- Two of these close the front and rear of an open-topped liquid cell, and a measuring beam passes through both. At 20,000 cells a year, that makes 40,000.
- Measure from the bottom centre of the face toward the liquid: x across, z up, y = 0 on that face.
- A U-shaped frame of B270 crown glass seals against y = 0. Its legs cover x = 5 to 6.25 mm on each side, up to z = 45 mm; its floor covers z = 0 to 1.25 mm. Its lower outside corners are rounded at 3.5 mm.
- The holder's spring and support face meet the outer side, 1.25 mm from y = 0. The spring slides on from below and presses with up to 5 N between the legs, up to z = 20 mm.
- The holder's pocket is at least 12.65 mm wide.
- Light from 380 to 1000 nm must pass undistorted.
- Pipette tips may knock the top edge between the legs.
- It is wetted by water, ethanol and, briefly, dilute bleach, and wiped often.

This is an optical face first, so I keep it a plain plate that can be lapped and polished flat on both sides. It is sawn oversize from B270 crown sheet, which passes 340 to 2500 nm and expands like the frame it is fused to.

The finished plate is 12.5 × 45 × 1.25 mm. Over the 10 mm between the legs, the spring's 5 N gives roughly 1.5 × 5 / 1.25² = 4.8 MPa, under my 7 MPa limit for annealed glass.

The lower corners stay square instead of following the frame's bends. That leaves small exposed tabs, but saves shaping every plate, and the edges can be ground straight after fusing. All four corners are cut 0.3 mm, and a 0.2 mm bevel round the outer face eases the plate past the spring.

The inner top edge is broken 0.2 mm against pipette tips, only between the legs, so that the seal runs up to the rim.

The part in OpenSCAD (millimetres):

```openscad
// Window. A polished plate, standing on z = 0 with its seam face on y = 0. Its lower corners stand past the body's bends.

$fn = 96;

WIDTH = 12.5;  // standard cuvette width, for a cuvette holder 12.65 to 13 wide
HEIGHT = 45;  // standard cell height, for beams 8.5, 15 or 20 above the base
WINDOW = 1.25;  // thickness of a window
WALL = 1.25;  // legs and floor of the body, as ground
INSIDE = WIDTH - 2 * WALL;  // between the legs
CORNER = 0.3;  // chamfer across the rim's ends and the windows' corners
BEVEL = 0.2;  // round each window's outer face
ARRIS = 0.2;  // breaks the mouth's four edges, so that a pipette tip doesn't chip them

eps = 0.01;

module bevelled_plate() {
    hull() {
        translate([-WIDTH / 2, BEVEL - WINDOW, 0])
            cube([WIDTH, WINDOW - BEVEL, HEIGHT]);
        translate([BEVEL - WIDTH / 2, -WINDOW, BEVEL])
            cube([WIDTH - 2 * BEVEL, WINDOW, HEIGHT - 2 * BEVEL]);
    }
}

module outline() {
    x = WIDTH / 2;
    polygon([
        [CORNER - x, 0], [x - CORNER, 0],
        [x, CORNER], [x, HEIGHT - CORNER],
        [x - CORNER, HEIGHT], [CORNER - x, HEIGHT],
        [-x, HEIGHT - CORNER], [-x, CORNER]
    ]);
}

module window() {
    difference() {
        intersection() {
            bevelled_plate();
            translate([0, eps, 0])
                rotate([90, 0, 0])
                    linear_extrude(WINDOW + 2 * eps)
                        outline();
        }
        // The mouth's edge is broken between the legs only, so that the seams run up to the rim.
        translate([0, 0, HEIGHT])
            rotate([90, 0, 90])
                linear_extrude(INSIDE, center = true)
                    circle(ARRIS, $fn = 4);
    }
}

window();
```
